A slide finds its home position when something on its table interrupts a slotted photo sensor. With the table fully in, measure from the table's rear end and the flat seat under it. Two M2 threads in the seat lie 2.4 mm ahead of the end, 9.5 mm to each side of centre; a guide block starts 5.9 mm ahead. The seat lies between the table's skirts, which are 26.6 mm apart. The sensor's fork is 13 mm wide and stands in a trough 18 mm wide, whose walls begin 0.5 mm behind the end. Its slot opens 4 mm behind the end, is 3.4 mm deep and 2.4 mm high, and is centred 0.6 mm below the seat. The sensor can be shifted 0.5 mm either way, and the play in its own and its plate's screw holes allows 0.3 mm more. A run into the rear bumper at full speed carries the table 0.4 mm further in. There is no load beyond acceleration, and 500 are needed yearly.

Seat and slot are almost level, so a flat blank does the job with no bend to hold in tolerance. It is laser-cut from 1.2 mm stainless 304, which leaves 0.6 mm above and below it in the slot. Blackening stops it from glinting into the sensor.

The base is 24 mm wide and 4.8 mm deep, with 2.2 mm holes for the M2 screws, and ends 1.1 mm short of the guide block. It is 1.3 mm clear of each skirt, and its rear edge is flush with the table's end, 0.5 mm from the trough's walls. The tongue is 14 mm wide: wider than the fork, so it covers the slot from side to side, and 2 mm clear of each trough wall. It reaches 6.4 mm behind the table. That puts it 2.4 mm into the slot and leaves 1 mm at the bottom, or 0.5 mm with the sensor shifted 0.5 mm forward. A run into the bumper at full speed takes 0.4 mm of that, and as much of the base's 0.5 mm to the trough's walls. The play in the flag's screw holes could use up the last 0.1 mm, so the flag is pushed forward while its screws are tightened. The play in the sensor's mounting could bring the sensor another 0.3 mm forward, and in such a run the tongue would then strike the slot's bottom. So the sensor is set with the table fully in and at least 3.5 mm between the fork and the table's end. The tongue's tips have 1 mm radii.

The model, in CadQuery:

```python
"""Sensor flag.

x = 0 is the table's rear end, and x grows toward the sensor; z = 0 is the flag's underside, so the seat is at z = 1.2.
"""

import cadquery as cq

CAP_HOLE_D = 2.2
FLAG_T, FLAG_W, FLAG_BASE_L, FLAG_TONGUE_W, FLAG_REACH, FLAG_R = 1.2, 24, 4.8, 14, 6.4, 1
FLAG_SCREW_X = -2.4
FLAG_SCREW_PITCH = 19
FLAG_HOLES = [(FLAG_SCREW_X, s * FLAG_SCREW_PITCH / 2) for s in (-1, 1)]


def flag_outline():
    """One side of the flag, from its base to the tongue's tip."""
    return [(-FLAG_BASE_L, FLAG_W / 2), (0, FLAG_W / 2), (0, FLAG_TONGUE_W / 2), (FLAG_REACH, FLAG_TONGUE_W / 2)]


side = flag_outline()
flag = (
    cq.Workplane("XY")
    .polyline([(x, -y) for x, y in side] + side[::-1])
    .close()
    .extrude(FLAG_T)
    .edges("|Z")
    .edges(">X")
    .fillet(FLAG_R)
    .faces(">Z")
    .workplane(origin=(0, 0, 0))
    .pushPoints(FLAG_HOLES)
    .hole(CAP_HOLE_D)
)

result = flag
```
